All lines of a robot arm enter through the underside of a cast box, 140 mm wide, between the base's barrel and the box's rear face, which is 86.5 mm behind the barrel. The panel that closes it carries two M28 circular sockets with 38 mm flanges, a 25-way D-sub (cut-out 42.5 × 13, screws 47 apart), three M12 air unions with 14 mm hexagons and an M4 earth screw. From the centre line and the rear face, the box has M4 threads 64 mm to each side, 13 and 70 mm forward, and a shelf inside stands on two M4 posts 50 mm to each side, 46 mm forward; the panel must come out with everything wired to it. We need 200 a year.

Everything mounts through plain holes, so the panel is a flat 2 mm steel blank, laser-cut, tumbled and powder coated with the earth point masked. It is 136 mm wide and 84.5 deep, which leaves 1.5 mm to the barrel.

The connectors lie in two rows. The large sockets go at the rear, 25 mm from the face and 34 mm to each side, where a hand reaches their rings most easily. Their flanges leave 30 mm between them for the earth screw.

The front row, 65 mm from the face, holds the D-sub on one side and the unions on the other. The unions' 18 mm pitch leaves 1.8 mm between hexagon corners.

The D-sub's screw holes run into its cut-out, so one contour cuts all three. The shelf's posts screw to the panel itself, so shelf and wiring come out with it.

The part in build123d (millimetres):

```python
"""Connector panel. y runs rearward from the barrel's axis, so the box's rear face lies at y = BOX_Y; z = 0 is the panel's underside."""

from build123d import *

CLEAR = {3: 3.4, 4: 4.5, 5: 5.5, 6: 6.6, 8: 9, 10: 11, 12: 13.5}
DSUB_HOLE = 3.2
PANEL = 2
BARREL = 237
BOX_W = 140
BOX_Y = 205
BOX_WALL = 12
PANEL_W = BOX_W - 4
PANEL_Y = (BARREL / 2 + 1.5, BOX_Y - 0.5)
PANEL_SCREWS = [(side * (BOX_W - BOX_WALL) / 2, y) for side in (-1, 1) for y in (135, 192)]
SOCKETS, SOCKET_M = [(-34, 180), (34, 180)], 28  # power and signal
PANEL_DSUB, PANEL_AIR, PANEL_EARTH = (-28, 140), [(12, 140), (30, 140), (48, 140)], (0, 180)
DSUB_CUT, DSUB_PITCH, AIR_M = (42.5, 13), 47, 12  # front-mount cut-out of a 25-way D-sub, IEC 60807-3; bulkhead union for 6 mm tube
SHELF_POSTS = [(-50, 159), (50, 159)]


def dsub_cutout():
    """The screws' holes open into it."""
    with BuildSketch(mode=Mode.PRIVATE) as cutout:
        RectangleRounded(*DSUB_CUT, 2)
        SlotCenterToCenter(DSUB_PITCH, DSUB_HOLE)
    return cutout.sketch


with BuildPart() as panel:
    with BuildSketch():
        with Locations((0, sum(PANEL_Y) / 2)):
            RectangleRounded(PANEL_W, PANEL_Y[1] - PANEL_Y[0], 4)
        for points, d in ((PANEL_SCREWS + SHELF_POSTS, CLEAR[4]), (SOCKETS, SOCKET_M + 0.4), (PANEL_AIR, AIR_M + 0.4), ([PANEL_EARTH], CLEAR[4])):
            with Locations(*points):
                Circle(d / 2, mode=Mode.SUBTRACT)
        with Locations(PANEL_DSUB):
            add(dsub_cutout(), mode=Mode.SUBTRACT)
    extrude(amount=PANEL)

result = panel.part
```
